A pallet stacker's support leg ends in a wheel pocket, and this piece closes the pocket's outer end, ties its two side plates together and leads the leg in under a pallet. Measured along the leg from the wheels' pivot axis, the side plates end at 127 mm; they are steel, 12 mm thick and 50 mm high, their inner faces are 76 mm apart, and the wheels sweep out to 93 mm. A fork comes down over the leg with 140 mm between its bars, its deck 57 mm above the plates' lower edges, a conduit of 10 mm diameter in the corner between the deck and one bar as far as 445 mm, and a sensor lead crossing at 475 mm; the piece carries no wheel load but is knocked against pallet blocks in dry halls, and 600 are needed a year.

The piece has to survive blows and be joined to steel side plates, so it is solid S355, flame-cut from 50 mm plate. That matches the plates' height, and top and bottom need no machining.

A neck 76 mm wide starts 100 mm from the pivot, 7 mm clear of the wheels, and reaches 27 mm between the plates. There the body steps out to 100 mm, flush with their outer faces, and butts against their ends. The plates are welded to the neck and shoulders. With square shoulders the flush seams outside would have no groove, and a weld there would hold only the skin of a 12 mm plate. So the outer corner of each shoulder is cut back by 10 mm at 45 degrees over the full height. The weld fills this groove and takes 10 mm of the plate's thickness; the other 2 mm butt against the shoulder. The flame cuts the bevels with the outline.

The body leaves 20 mm to the fork's bar on each side, 10 mm to the conduit and 7 mm under the deck. It ends at 471 mm, just short of the sensor lead. Both front corners have a radius of 42 mm, so the toe slides off a pallet block that it meets off centre. The cut edges are broken before painting.

The model, in build123d:

```python
"""Leg toe. y runs along the leg, with the wheels' pivot axis at y = 575; the plates' lower edges are at z = 0."""

from build123d import *

UP = (0, 0, 1)
LEG_W = 100
LEG_H = 50
LEG_END = 1046
AXLE_Y = 575
POCKET_L = 200
CHEEK_L = 254
CHEEK_T = 12
CHEEK_BEVEL = 10  # grooves at the shoulders, filled by the side plates' welds


def outline(points, plane=Plane.XY):
    """A polygon; a third number is the radius of that corner."""
    flat = [p[:2] for p in points]
    clockwise = sum(a[0] * b[1] - a[1] * b[0] for a, b in zip(flat, flat[1:] + flat[:1])) < 0
    with BuildSketch(plane) as sketch:
        Polygon(*(flat[::-1] if clockwise else flat), align=None)
        for x, y, radius in (p for p in points if len(p) > 2):
            fillet(sketch.vertices().sort_by_distance((x, y, 0))[0], radius)
    return sketch.sketch


def both(points):
    """A whole outline with its corner radii from its half at +x."""
    return [*points, *((-p[0], *p[1:]) for p in reversed(points) if p[0])]


neck, start, shoulder = LEG_W / 2 - CHEEK_T, AXLE_Y + POCKET_L / 2, AXLE_Y + CHEEK_L / 2
with BuildPart() as part:
    extrude(outline(both([(neck, start), (neck, shoulder), (LEG_W / 2 - CHEEK_BEVEL, shoulder), (LEG_W / 2, shoulder + CHEEK_BEVEL), (LEG_W / 2, LEG_END, 42)])), LEG_H, UP)

result = part.part
```
